A fitter turns this ring to set how much body weight switches on the brake of an artificial knee. It raises the seat of a rubber bumper.

- Runs on a fixed M16 x 0.75 post, through 2.5 turns upward from its lowest place.
- Datum: the underside of a 30 mm slip washer, 0.5 mm thick, that lies on the ring under the bumper. The washer must stay centred.
- The bumper is 26 mm across and swells to about 28.5 mm. It pushes down with up to 560 N.
- The body above lies 12.5 mm over the datum and sinks 1.4 mm over the ring's rim. Its round foot, 28.8 mm across, comes down on the bumper.
- Side walls stand 20.1 mm either side of the axis. Inside them two links move as the knee bends, 18.6 mm from the axis. Only the rear is open, for a 4 mm adjusting pin.
- Below the ring, a cross pin through the post comes up to 6.6 mm under the datum, with the ring at its lowest.
- Wet at times; 1,500 a year.

The ring is a cup turned from aluminium 7075-T6 and hard anodised. Six millimetres of thread give eight turns, plenty for 560 N, and leave 0.6 mm over the cross pin.

The cup is 31 mm inside, so the washer has 0.5 mm all round, the swollen bumper stays free, and the 28.8 mm foot can enter. At 34 mm outside, the wall is 1.5 mm and the ring clears the links by 1.6 mm and the side walls by 3 mm.

Height is the tight size. Of the 12.5 mm above the washer's seat, the ring's own rise takes 1.9 and the sinking body 1.4. The wall is therefore 8.9 mm high and keeps about 0.3 mm.

Six radial holes take the 4 mm pin. Hard anodising closes them by about 0.05 mm, so at 4.0 mm they would shut the pin out. They are drilled 4.2 mm before the ring is anodised, which leaves the pin about 0.15 mm. They lie 60° apart, so a short sweep through the rear opening brings up the next one. They stop 2.5 mm short of the thread.

The part in build123d (millimetres):

```python
"""Threshold ring. Z points up along its axis; the datum, the slip washer's underside, lies at z = -50.5."""

import math
from build123d import *

FOOT_R = 14.5
BUMPER_SEAT = -50
SLIP_T = 0.5
POST_THREAD = 16
THRESHOLD_D = 34
THRESHOLD_Z = (-56.5, -41.6)
RING_KEY_D, RING_KEY_END, RING_KEYS = 4.2, 10.5, 6  # holes for the 4 mm adjusting pin, as drilled before anodising, and the radius at which they end


def polar(r, angle, centre=(0, 0)):
    return (centre[0] + r * math.cos(math.radians(angle)), centre[1] + r * math.sin(math.radians(angle)))


def outline(points, plane=Plane.XZ):
    """A closed face. A third number is the radius of the arc that leads to its point, positive if it runs anticlockwise."""
    with BuildSketch(plane) as sketch:
        with BuildLine():
            for a, b in zip(points, points[1:] + points[:1]):
                if len(b) == 3:
                    RadiusArc(a[:2], b[:2], -b[2])
                else:
                    Line(a[:2], b)
        make_face()
    face = sketch.sketch.face()
    return face if face.normal_at().dot(plane.z_dir) > 0 else -face


def drilling(at, way, d, depth):
    return Solid.make_cylinder(d / 2, depth, Plane(at, z_dir=way))


THRESHOLD_RING = [(POST_THREAD / 2, THRESHOLD_Z[0]), (THRESHOLD_D / 2, THRESHOLD_Z[0]), (THRESHOLD_D / 2, THRESHOLD_Z[1] - 0.4), (THRESHOLD_D / 2 - 0.4, THRESHOLD_Z[1]),
                  (FOOT_R + 1, THRESHOLD_Z[1]), (FOOT_R + 1, BUMPER_SEAT - SLIP_T), (POST_THREAD / 2, BUMPER_SEAT - SLIP_T)]
THRESHOLD_KEY_Z = THRESHOLD_Z[0] + 3


def ring_keys(d, z):
    """Mouth, direction, size and depth of each hole for the adjusting pin."""
    return [((*polar(d / 2, angle), z), (*polar(-1, angle), 0), RING_KEY_D, d / 2 - RING_KEY_END) for angle in range(30, 390, 360 // RING_KEYS)]


with BuildPart() as ring:
    revolve(outline(THRESHOLD_RING))
    add([drilling(*hole) for hole in ring_keys(THRESHOLD_D, THRESHOLD_KEY_Z)], mode=Mode.SUBTRACT)

result = ring.part
```
